A tall control cabinet of thin sheet stands on a cart's deck. Its floor ties the walls together, holds the cabinet down and carries the battery.

From the drive axle's middle, x forward, y across:
- Walls: inside faces at x = 213.2 and y = ±298.8, inner bend radius 1.5 mm. The front is open at x = 447.
- Deck below: flat steel, can be tapped M6 outside x = 248 to 385, y = ±160, except where the cables pass.
- Battery: 24 kg, 150 x 460 mm, centred at x = 365. Its strap is bolted through to the deck at x = 400, y = ±252.
- Cables: two rubber grommets made for a 50 mm hole in 2 mm sheet, at x = 310, y = ±264.
- Someone may push the cabinet with 200 N, 1,035 mm above the deck.
- Yearly quantity: 60.

The grommets settle the thickness: 2 mm. DC01 welds well to the thin walls, and the piece is a plain laser-cut blank, 233.8 x 597.6 mm, with 2.5 mm corners that clear the walls' bends. The battery's weight goes through it into the deck.

Eight 6.6 mm holes take the hold-down bolts. Four lie in a row at x = 228, 15 mm from the back wall. The battery fills the front, so the other four sit beyond its ends, at y = ±283 and x = 395 and 430.

A push of 200 N at the top makes 207 N m. Over the 185 mm or so between front and rear bolts that lifts one side with about 1.1 kN, or 280 N a bolt. With large washers the sheet takes that.

Two more 6.6 mm holes pass the strap's bolts. Each 50 mm cable hole leaves nearly 10 mm of sheet to the side wall.

CAD program (build123d, mm):

```python
"""Cabinet floor."""

from build123d import *

SIDES = (-1, 1)
CLEAR = {3: 3.4, 4: 4.5, 5: 5.5, 6: 6.6, 8: 9, 10: 11}  # clearance holes, ISO 273
HALF_W = 300
CAB_X = (212, 505)
CAB_T = 1.2
CAB_BEND = 1.5
SEAM_X = 447
FLOOR_T = 2
FLOOR_BOLTS = [(x, s * y) for x, y in ((228, 75), (228, 225), (395, 283), (430, 283)) for s in SIDES]
GROMMET_AT = (310, 264)
GROMMET = (50, 40)
STRAP_X = 400  # well away from the poles
STRAP_BOLT_Y = 252
CUT = Mode.SUBTRACT


def pane(x0, x1, y0, y1, r=0, mode=Mode.ADD):
    """A rectangle in a sketch, between its edges, with round corners if r is given."""
    with Locations(((x0 + x1) / 2, (y0 + y1) / 2)):
        if r:
            RectangleRounded(abs(x1 - x0), abs(y1 - y0), r, mode=mode)
        else:
            Rectangle(abs(x1 - x0), abs(y1 - y0), mode=mode)


def rounds(d, points, mode=CUT):
    """Circles in a sketch; holes unless another mode is given."""
    with Locations(*points):
        Circle(d / 2, mode=mode)


def pair(spacing, x=0, y=0, upright=False):
    return [(x, y + s * spacing / 2) if upright else (x + s * spacing / 2, y) for s in SIDES]


with BuildPart() as floor:
    with BuildSketch():
        pane(CAB_X[0] + CAB_T, SEAM_X, CAB_T - HALF_W, HALF_W - CAB_T, CAB_BEND + 1)
        rounds(CLEAR[6], FLOOR_BOLTS + pair(2 * STRAP_BOLT_Y, STRAP_X, upright=True))
        rounds(GROMMET[0], pair(2 * GROMMET_AT[1], GROMMET_AT[0], upright=True))
    extrude(amount=FLOOR_T)

result = floor.part
```
